Two angular contact bearings 7001 (12 x 28 x 8 mm) carry a swivel shaft back to back in a small joint block, and this part holds their outer rings apart. The block's bore is 28 mm, and 28 mm long between its lip and the spigot of the cover that clamps everything with four M3 screws. The bearings' inner rings, about 17 mm across, and a 15 mm sleeve turn inside this part. Thrust along the shaft reaches 1.2 kN, either way, and varies as the motion platform moves. The bearings are sealed, the place is dry, and the part never moves once it is fitted. 240 a year.

Two bearings take 16 of the 28 mm between lip and spigot, so the spacer is 12 mm long. That puts the bearings at the two ends of the bore, as far apart as it allows, which keeps the load on the front one down.

It is a plain ring turned from 6061-T6 tube. The outside is 27.8 mm, so it slides into the 28 mm bore and leaves the locating to the bearings. The bore is 24 mm: the ring bears on the outer rings only and stays well clear of the inner rings and the sleeve.

Inside the 0.3 mm chamfers each face has 106 mm² of contact. The cover's screws load it most: fully tightened, four M3 of class 8.8 pull with about 2.2 kN each, 8.8 kN in all. With the thrust of 1.2 kN on top that is 10 kN, or 94 MPa. 6061-T6 yields at 240 MPa or more, so aluminium is enough and steel would only add weight.

The length needs no fine tolerance of its own, as long as the faces are parallel: the sleeve on the shaft is matched to it.

The model, in build123d:

```python
"""Upper bearing spacer."""

import math
from collections import namedtuple
from types import SimpleNamespace as Sizes
from build123d import *

CASTOR_H = 87
BASE_T = 15
DECK_T = 20
LOWER_GAP, UPPER_GAP = 518, 390  # between the discs, parked
BASE_TOP = CASTOR_H + BASE_T
BLUE_Z = BASE_TOP + LOWER_GAP
RED_TOP = BLUE_Z + 2 * DECK_T
TABLE_Z = RED_TOP + UPPER_GAP
FOOT_BEARINGS = (-90, 30, 150)  # the heads lie 60 degrees to each side
PANEL_BEARING = -30
SIDE_PLAY = 0.1  # each side of an eye in its fork
BUSH_FLANGE = 1
COVER_GAP = 0.5  # the cover's spigot, not its rim, bears on the bearings
GREASE_AHEAD = 20
LOWER = Sizes(
    name="Lower", floor=BASE_TOP, ceiling=BLUE_Z, foot_r=480, head_r=408, pair=52,
    # joint block and cover
    axis_h=27, reach=37, block_w=50, block_len=66, block_edge=7, block_nose=(48, 14, 1.5), flange_w=82, flange_t=8,
    bolt=6, bolt_len=20, bolt_x=33, bolt_z=(22, 40, 58), cover_t=4, cover_screw=4, cover_screw_len=12, cover_pitch=35,
    # under the block two dowels (diameter, length, in the disc); inside it two 30203 taper roller bearings, back to back
    dowel=(6, 16, 10), dowel_x=19,
    swivel_bearing=(17, 40, 13.25), ring_widths=(12, 11), bearing_edge=1, seat_fillet=0.8, wall=2, lip=3, lip_d=37, spacer_bore=34, spacer_len=26, swivel_nut=(17, 1),
    # the shaft's end behind the bearings; lock nut KM3 (outside, face, height, slot) on a tab washer MB3 (outside, tabs)
    swivel_end=10, km_size=3, km=(28, 24, 5, 4), tab_washer=(32, 11), support_ring=(),
    # eye, pin and forks
    eye_d=26, eye_end=18, eye_w=20, neck_d=22, pin_d=10, bush_d=12, bush_flange_d=18, bush_len=9, pin_head=(14, 2), pin_clip=8,
    fork_w=40, ear_r=14, throat=22, plate_z=30, plate_t=8, clevis_nut=("ISO4035", 8), clevis_throat=34, clevis_edge=6,
    foot_swing=(60, 24), foot_tilt=(26, 27), head_swing=(60, 39), head_tilt=(27, 60),  # free degrees: upright and flat; toward the block and away
    # posts, 60 frame motor and housing
    posts=[(43 * math.cos(math.radians(a)), 43 * math.sin(math.radians(a))) for a in range(0, 360, 60)],
    post_d=8, post_thread=6, stud_len=10, post_key=(3, 3),
    motor_w=60, motor_len=126, motor_pilot=50, motor_pcd=70, motor_shaft=(14, 30), motor_screw=5, motor_screw_len=16,
    motor_flange=8, motor_relief=11, rotor=(30, 46), plug=(20, 22, 16), plug_z=(70, 118),
    housing_z=172, housing_d=98, housing_waist=(26, 36), housing_top_d=86, housing_seam=(38, 1.1, 0.5), barrel_z=237, spigot_len=13,
    # coupling, screw and its two 7201
    chamber_d=42, coupling=(32, 28), coupling_z=187.5, journal_d=10, clamp_screw=(11, 3.5), access=8,
    screw_bearing=(12, 32, 10), bearing_z=224, shoulder=(27.5, 3), ring_thread=36, ring_relief=2,
    screw_d=16, lead=5, nut=12, collar=(), screw_flats=(13, 8), tip=(8, 8), tip_clip=6, ball_nut=(32.5, 30), nose=(26, 1.5, 12),
    # the screw's lock nut (flats, height), its round face, and its set screw (from the face; angle, on the leg's inner side)
    screw_nut=(19, 8), nut_face=(17, 2), nut_screw_z=5.5, key_angle=-60,
    # piston and rod; the controller's stroke ends an overrun short of each buffer
    stroke=180, overrun=3, buffer=(48, 29, 3), piston_d=49, piston_len=58, piston_flats=(46, 12), band=(1.5, 15), band_gap=12, piston_screw=(5, 6, 25),
    rod_d=28, rod_bore=20, rod_thread=26, rod_end_z=522, plug_thread=(22, 1.5, 16), plug_collar=5, plug_flats=24, stud=(16, 1.5), stud_end_z=551,
    # barrel and front cap
    barrel_d=60, bore=50, register=51, cap_z=510, cap_t=10, cap_d=86, gland_d=36, bush_press=0.06, wiper_t=5, cap_lip=2,
    ties=[(36.5 * math.cos(math.radians(a)), 36.5 * math.sin(math.radians(a))) for a in range(30, 390, 60)], tie=6, tie_out=5.5, tie_thread=14,
    # 400 W at 3000 rpm
    watts=400, torque=1.27, brake=1.5, motor_grams=(1250, 350), cable_d=(7.5, 5),
    # motor's and encoder's lead: height in the duct; two points of its arch (out, across, up) and the radius at which it drops; where it turns in the cabinet
    duct_z=(15, 27), loops=([(389, 57, 113), (405, 31, 101), 462], [(410, 52, 78), (421, 35, 80), 452]), turn_rs=(205, 207),
)
UPPER = Sizes(
    name="Upper", floor=RED_TOP, ceiling=TABLE_Z, foot_r=357, head_r=238, pair=28,
    # joint block and cover
    axis_h=18, reach=20, block_w=34, block_len=37, block_edge=3, block_nose=(33, 5, 1.5), flange_w=54, flange_t=5,
    bolt=4, bolt_len=12, bolt_x=22, bolt_z=(11, 31), cover_t=3, cover_screw=3, cover_screw_len=10, cover_pitch=25,
    # under the block two dowels; inside it two sealed 7001 angular contact bearings, back to back
    dowel=(4, 10, 6), dowel_x=13,
    swivel_bearing=(12, 28, 8), ring_widths=(8, 8), bearing_edge=0.3, seat_fillet=0.2, wall=0, lip=2, lip_d=24, spacer_bore=24, spacer_len=12, swivel_nut=(10, 0.75),
    # lock nut KM0 on a tab washer MB0, and under that a DIN 988 ring (outside, thickness) that covers the bearing's face
    swivel_end=7, km_size=0, km=(18, 13.5, 4, 3), tab_washer=(21, 9), support_ring=(16, 1.2),
    # eye, pin and forks
    eye_d=18, eye_end=13, eye_w=12, neck_d=15, pin_d=6, bush_d=8, bush_flange_d=12, bush_len=4, pin_head=(9, 1.5), pin_clip=5,
    fork_w=24, ear_r=8, throat=16, plate_z=22, plate_t=6, clevis_nut=("ISO4032", 6.8), clevis_throat=17, clevis_edge=3,
    foot_swing=(60, 29), foot_tilt=(36, 32), head_swing=(60, 44), head_tilt=(30, 60),
    # posts, 40 frame motor and housing
    posts=[(x, y) for x in (-24, 24) for y in (-11, 11)], post_d=6, post_thread=4, stud_len=8, post_key=(2, 2),
    motor_w=40, motor_len=116, motor_pilot=30, motor_pcd=46, motor_shaft=(8, 25), motor_screw=4, motor_screw_len=12,
    motor_flange=5, motor_relief=8, rotor=(20, 28), plug=(14, 14, 12), plug_z=(56, 96),
    housing_z=152, housing_l=56, housing_w=42, housing_waist=(18, 30), housing_edge=1.5, housing_flutes=(10, 14, 4, 1.5), plate_corner=8, barrel_z=205, spigot_len=7,
    # coupling, screw and its two 708
    chamber_d=24, coupling=(20, 19), coupling_z=166, journal_d=6, clamp_screw=(6.5, 2.5), access=6,
    screw_bearing=(8, 22, 7), bearing_z=192, shoulder=(19.5, 3), ring_thread=24, ring_relief=1.6,
    screw_d=10, lead=4, nut=8, collar=(12, 3), screw_flats=(8, 6), tip=(5, 5), tip_clip=4, ball_nut=(21, 25), nose=(18, 1, 8),
    screw_nut=(14, 6.5), nut_face=(13, 1.5), nut_screw_z=4, key_angle=-90,
    # piston and rod
    stroke=125, overrun=2, buffer=(27, 17, 2), piston_d=27.2, piston_len=44, piston_flats=(24, 8), band=(1.5, 9.7), band_gap=6, piston_screw=(3, 3, 20),
    rod_d=16, rod_bore=11, rod_thread=15, rod_end_z=405, plug_thread=(12, 1, 10), plug_collar=4, plug_flats=14, stud=(8, 1), stud_end_z=426,
    # extruded barrel and front cap
    barrel_w=36, barrel_edge=2.5, barrel_groove=(6, 2.5, 1.2), bore=28, register=29, cap_z=397, cap_t=6, gland_d=22, bush_press=0.05, wiper_t=3.5, cap_lip=1.5,
    ties=[(x, y) for x in (-13, 13) for y in (-13, 13)], tie=4, tie_out=4.5, tie_thread=10,
    # 100 W at 3000 rpm
    watts=100, torque=0.32, brake=0.35, motor_grams=(520, 110), cable_d=(6.5, 4),
    duct_z=(17, 8), loops=([(287, 36, 87), (292, 24, 81), 310], [(307, 25, 54), (315, 15, 46), 321]), turn_rs=(204, 230),
)
SCREW_EFFICIENCY = 0.9


def polar(bearing, r, t=0.0, z=0.0):
    """The point r out along a bearing and t to its left."""
    return Vector(r, t, z).rotate(Axis.Z, bearing)


def circle_of(r, count, first=0):
    return [tuple(polar(first + 360 * k / count, r))[:2] for k in range(count)]


def relief_w(pitch):
    return {0.7: 1.3, 0.75: 1.5, 1: 2, 1.5: 2.5}[pitch]


def frame(origin, x_dir, z_dir):
    return Plane(origin, x_dir=x_dir, z_dir=z_dir).location


class End:
    """One universal joint: a radial swivel in a block and a cross pin. fork points from its centre into the leg."""

    def __init__(self, centre, axis, up, fork, to_partner):
        self.centre, self.axis, self.up, self.fork = centre, axis, up, fork
        across = axis.cross(fork).normalized()
        self.across = across
        self.pin_way = across if across.dot(to_partner) > 0 else -across
        self.block = frame(centre, up.cross(axis), axis)
        self.swivel = frame(centre, across, axis)
        self.pin = frame(centre, fork.cross(self.pin_way), self.pin_way)


class Leg:
    def __init__(self, s, bearing, side):
        self.bearing, self.side = bearing, side
        top = bearing + 60 * side
        foot = polar(bearing, s.foot_r, side * s.pair, s.floor + s.axis_h)
        head = polar(top, s.head_r, -side * s.pair, s.ceiling - s.axis_h)
        self.length, self.way = (head - foot).length, (head - foot).normalized()
        self.foot = End(foot, polar(bearing, 1), Vector(0, 0, 1), self.way, polar(bearing, 0, -side))
        self.head = End(head, polar(top, -1), Vector(0, 0, -1), -self.way, polar(top, 0, side))
        self.cylinder = frame(foot, self.foot.across, self.way)
        self.rod = frame(foot, self.head.across, self.way)


for s in (LOWER, UPPER):
    s.legs = [Leg(s, bearing, side) for bearing in FOOT_BEARINGS for side in (-1, 1)]
    s.ends = [end for leg in s.legs for end in (leg.foot, leg.head)]
    s.length = s.legs[0].length
    s.gap = s.eye_w + 2 * (BUSH_FLANGE + SIDE_PLAY)
    s.seat_z, s.seat_len = s.reach + s.wall + s.lip, 2 * s.ring_widths[1] + s.spacer_len  # of the swivel's outer rings, from the joint's centre
    s.neck_z = s.seat_z + s.ring_widths[1] - s.swivel_bearing[2]
    s.swivel_nut_z = s.neck_z + 2 * s.swivel_bearing[2] + s.spacer_len
    s.tab_z = s.swivel_nut_z + (s.support_ring[1] if s.support_ring else 0)
    s.cover_z = s.reach + s.block_len + COVER_GAP
    s.cover_spigot = s.cover_z - s.seat_z - s.seat_len
    s.block_screws = [(x, z) for x in (-s.bolt_x, s.bolt_x) for z in s.bolt_z]
    s.block_dowels = [(x, sum(s.bolt_z) / len(s.bolt_z)) for x in (-s.dowel_x, s.dowel_x)]
    s.housing_len = s.barrel_z - s.housing_z
    s.access_x, s.access_z = s.clamp_screw[0], s.coupling_z + s.coupling[1] - s.clamp_screw[1]
    s.key_r, s.key_z = (s.housing_top_d if s is LOWER else s.housing_w) / 2, s.bearing_z - s.nut_screw_z
    s.ring_z = s.bearing_z + 2 * s.screw_bearing[2]
    s.buffer_z = s.barrel_z + s.spigot_len
    s.piston_z = s.buffer_z + s.buffer[2] + s.overrun
    s.nut_z = s.piston_z + 0.5
    s.piston_top = s.piston_z + s.piston_len
    s.rod_z = s.nut_z + s.ball_nut[1] + s.nose[2] + relief_w(s.nose[1])
    s.tip_z = s.rod_z + s.stroke + s.overrun
    s.gland_z = s.piston_top + s.stroke + s.overrun + s.buffer[2]
    s.grease_z = s.piston_top + GREASE_AHEAD
    s.barrel_skin = s.barrel_d / 2 if s is LOWER else s.barrel_w / 2
    s.cap_top = s.cap_z + s.cap_t
    s.wiper_z = s.cap_top - s.cap_lip - s.wiper_t
    s.clevis_z = s.rod_end_z + s.plug_collar + s.clevis_nut[1]
    s.post_z = s.plate_z + s.plate_t
    s.tie_z = s.barrel_z - 2 * s.tie
    s.motor_holes = circle_of(s.motor_pcd / 2, 4, 45)
    s.thrust = round(s.torque * 2000 * math.pi * SCREW_EFFICIENCY / s.lead, -1)
    s.cabinet = Pos(0, 0, s.floor) * Rot(0, 0, PANEL_BEARING)
Step = namedtuple("Step", "d to edge", defaults=(0.3,))  # a turned diameter (or a taper's two) up to the height "to"


def is_groove(steps, k, sign):
    """A narrow recess between two steps. sign: 1 outside, -1 in a bore."""
    if not 0 < k < len(steps) - 1 or any(isinstance(step.d, tuple) for step in steps[k - 1:k + 2]):
        return False
    return all(sign * (steps[j].d - steps[k].d) > 0 for j in (k - 1, k + 1))


def contour(steps, start, sign):
    """The points (r, z) of a turned outline, with a chamfer on each proud corner but those of grooves."""
    ends = [step.d if isinstance(step.d, tuple) else (step.d, step.d) for step in steps]
    points, z = [], start
    for k, step in enumerate(steps):
        for j, height, way, d in ((k - 1, z, 1, ends[k][0]), (k + 1, step.to, -1, ends[k][1])):
            inner = 0 <= j < len(steps)
            rise = sign * (d - ends[j][way > 0]) / 2 if inner else math.inf
            edge = min(step.edge, rise) if rise > 0 and not (inner and is_groove(steps, j, sign)) else 0
            corner = [(d / 2 - sign * edge, height), (d / 2, height + way * edge)] if edge else [(d / 2, height)]
            points += corner[::way]
        z = step.to
    return [p for k, p in enumerate(points) if k == 0 or math.dist(p, points[k - 1]) > 1e-6]


Turned = namedtuple("Turned", "outside inside start", defaults=((), 0))


def half_section(shape):
    """The sketch that is revolved about Z."""
    outer = contour(shape.outside, shape.start, 1)
    inner = contour(shape.inside, shape.start, -1) if shape.inside else [(0, shape.start), (0, outer[-1][1])]
    with BuildSketch(Plane.XZ) as section:
        Polygon(*outer, *inner[::-1], align=None)
    return section.sketch


def spacer_shape(s):
    """Bears on the outer rings' back faces."""
    return Turned([Step(s.swivel_bearing[1] - 0.2, s.spacer_len)], [Step(s.spacer_bore, s.spacer_len)])


def up(z):
    return Pos(0, 0, z)


shape = spacer_shape(UPPER)

with BuildPart() as piece:
    revolve(half_section(shape), Axis.Z)

result = piece.part
```
